A child clamps the front end of a loom's warp by tightening two wing nuts on a loose jaw, which is the piece wanted here.

- Fixed jaw: 152 mm long, 19 mm high. Two M5 bolts stand out 31 mm behind its rear face, 133 mm apart and at mid-height.
- A 12 mm round rib, 148 mm long, is carried on this piece's front, on the bolts' axis. When closed it enters the fixed jaw by 2 mm. The rib's ends are forked round the bolts, with slots 6.5 mm wide and 13 mm deep.
- Behind it come washers, 12.7 mm across and 1.2 mm thick, then nuts 6.5 mm high.
- It must open 9 mm with the nuts still engaged by three threads (0.8 mm pitch), also when one nut is backed off alone.
- Each nut presses with 500 N.
- Warp bends over its top edge; hands touch its rear.
- 3,000 a year.

The bolt length sets the thickness. The rib sits in a 4 mm deep groove, so the closed gap between the jaws is 12 − 4 − 2 = 6 mm. With a 12 mm bar and the washer, 11.8 mm of bolt is left for the nut. Opened by 9 mm, it still has 2.8 mm, about three threads. Glued in, the rib makes the bar 20 mm deep against bending.

Backing off one nut by 9 mm cocks the bar by 9/133, or 3.9°. The rib's groove leaves 8 mm of hole beside the bolt, so a 5.5 mm hole would jam at 0.5/8, or 3.6°. The holes are therefore 6.5 mm. The washers overhang the start of the R4 corners by 0.85 mm and still bear on about 90 mm², which is 5.6 MPa on the maple.

It is a planed strip, 152 × 19 mm, with R2 long edges for the yarn and R4 rear corners for the hands.

CAD program (CadQuery, mm):

```python
"""Clamping bar. The loose jaw. Its origin lies on the front face, level with the bolts."""

import cadquery as cq

WIDTH = 152
RAIL = 19
RAIL_X = (WIDTH - RAIL) / 2
PLATE_W = 50
JAW_H, JAW_R = 19, 2
BAR_T = 12
BAR_END_R = 4
RIB_D = 12
RIB_SEAT, RIB_BITE = 4, 2  # depth of the rib's groove in the bar and in the fixed jaw
RIB_Y = PLATE_W - RIB_BITE + RIB_D / 2
BAR_Y = RIB_Y + RIB_D / 2 - RIB_SEAT
BOLT_HOLE = 6.5  # lets the loose jaw cock, so that one nut at a time can be turned

bar = (
    cq.Workplane("XY")
    .box(WIDTH, BAR_T, JAW_H, centered=(True, False, True))
    .edges("|X")
    .fillet(JAW_R)
)
groove = (
    cq.Workplane("YZ")
    .center(RIB_Y - BAR_Y, 0)
    .circle(RIB_D / 2)
    .extrude(WIDTH / 2, both=True)
)
plan = (
    cq.Workplane("XY")
    .box(WIDTH, BAR_T, 2 * JAW_H, centered=(True, False, True))
    .edges("|Z and >Y")
    .fillet(BAR_END_R)
)
bolt_holes = (
    cq.Workplane("XZ")
    .rarray(2 * RAIL_X, 1, 2, 1)
    .circle(BOLT_HOLE / 2)
    .extrude(-BAR_T)
)

result = bar.cut(groove).intersect(plan).cut(bolt_holes)
```
